Background: the working end of a four-jaw gripper needs a cover that keeps dust off the cam in its middle. All radii are from the gripper's axis.
- Seat: a round recess 24.8 mm across and 0.8 mm deep; the cover must lie flush.
- Four fingers at 90° pass through it. Their necks are 5.18 mm wide; when closed they begin at radius 8.6 mm, and they move up to 2.2 mm outward from there.
- Above the cover, each finger reaches in to radius 8.0 mm when closed, with 0.2 mm of air over the cover. The cover is fitted with the fingers 1 mm out.
- The cam rises to 0.3 mm below the cover.
- Two M2 countersunk screws, 90° heads 3.5 mm across, opposite each other on a 19.3 mm circle, midway between fingers.
- No working load. Dry indoor air. 2,000 a year.

With no load to carry, the cover can be plain sheet: 0.8 mm stainless 304, which fills the recess and needs no coating. It is laser cut, so the four notches cost no tooling, then countersunk in a jig, tumbled and polished.

The disc is 24.5 mm across, 0.15 mm clear all round. Each notch is 5.7 mm wide, which leaves 0.26 mm beside a neck. It ends at radius 8.2 mm: 0.4 mm short of the closed neck, yet 0.2 mm under the finger's overhang, so the end is hidden. With the fingers 1 mm out, the overhang has moved to 9.0 mm and the plate drops straight in. With them fully out, 2 mm of each notch lies uncovered.

The countersinks are 3.7 mm wide and 0.55 mm deep. They set the heads flush and leave 0.25 mm of straight hole below.

CAD program (CadQuery, mm):

```python
"""End plate."""

import cadquery as cq

EDGE = 0.2
FINGER_ANGLES = (0, 90, 180, 270)
NECK_W = 5.2
RECESS_D = 24.8
PLATE_T = 0.8
SCREW_PCD, SCREW_ANGLE = 19.3, -45
FINGER_R, FINGER_L = 14.75, 13.5  # closed
CORNER_R = 0.3
PLATE_D = RECESS_D - 0.3
NOTCH_W, NOTCH_R = NECK_W + 0.5, FINGER_R - FINGER_L / 2 + EDGE  # round the fingers' necks; it ends under the closed pads
PLATE_SINK = 3.7
PLATE_HOLE = 2.6

# A notch for each finger's neck
notches = (
    cq.Workplane("XY")
    .polarArray(NOTCH_R + PLATE_D / 2, 0, 360, len(FINGER_ANGLES))
    .rect(PLATE_D, NOTCH_W)
    .extrude(PLATE_T)
    .edges("|Z")
    .fillet(CORNER_R)
)

plate = (
    cq.Workplane("XY")
    .circle(PLATE_D / 2)
    .extrude(PLATE_T)
    .cut(notches)
    .faces(">Z")
    .workplane(origin=(0, 0, PLATE_T))
    .polarArray(SCREW_PCD / 2, SCREW_ANGLE, 360, 2)
    .cskHole(PLATE_HOLE, PLATE_SINK, 90)
)

result = plate
```
